- Four of these at each end of a walking robot's body join the outer shell to a sheet carrier inside it.
- Datum: the carrier's outer face. The shell's inner end face lies 44.5 mm above it.
- Both neighbours have 3.4 mm holes on a 60 mm circle. The carrier is 2 mm thick, and its screws come from below. The shell is 3 mm thick and countersunk outside. All screws are M3 × 8.
- Room: a cable coil inside can open to a radius of 26.8 mm, and circuit boards start at 36 mm.
- Load: if the robot rests on one end of its shell, four of them share 52 N across their length, 13 N each.
- The shell's two halves must meet with a seam of only 0.1 mm.
- Eight a year.

A plain round pillar does this job: 6 mm bright 6061 bar, faced, chamfered and tapped M3 at both ends. On its 30 mm radius it fills 27 to 33 mm, just outside the open coil and at least 3 mm short of the boards.

Both ends are clamped flat, so 13 N bends the post with 13 × 22 = 290 N mm at each end. The threaded end has a section modulus of about 20 mm³, which gives 15 MPa.

The threads are 7 mm deep. The carrier's screw enters by 6 mm and the shell's by 5 mm, so neither bottoms.

Length is the one size that matters. It sets the seam between the shells, so the posts are faced to suit at assembly and not held to a tight tolerance beforehand.

The part in CadQuery (millimetres):

```python
"""Shell post."""

import cadquery as cq

END_Z = 82
END_WALL = 3
POST_D = 6
CORE_HALF = 29
FLANGE_T = 3.5
FLANGE_TOP = CORE_HALF + FLANGE_T
LEAD_IN = 0.3
CARRIER_T = 2
CARRIER_TOP = FLANGE_TOP + CARRIER_T
POST_L = END_Z - END_WALL - CARRIER_TOP  # faced to suit, so that the shells seat on the posts with their rims just apart
PITCH = 0.5
DRILL_POINT = 0.3  # times the drill

TAP = 3
TAP_DEPTH = 7
DRILL = TAP - PITCH
DRILL_DEPTH = TAP_DEPTH + 2 * PITCH

post = cq.Workplane("XY").circle(POST_D / 2).extrude(POST_L).edges("%CIRCLE").chamfer(LEAD_IN)

# tapped hole with its drill point, as (radius, z)
thread = (
    cq.Workplane("XZ")
    .polyline([
        (0, 0),
        (TAP / 2, 0),
        (TAP / 2, TAP_DEPTH),
        (DRILL / 2, TAP_DEPTH),
        (DRILL / 2, DRILL_DEPTH),
        (0, DRILL_DEPTH + DRILL_POINT * DRILL),
    ])
    .close()
    .revolve(360, (0, 0, 0), (0, 1, 0))
)

result = post.cut(thread).cut(thread.mirror("XY", (0, 0, POST_L / 2)))
```
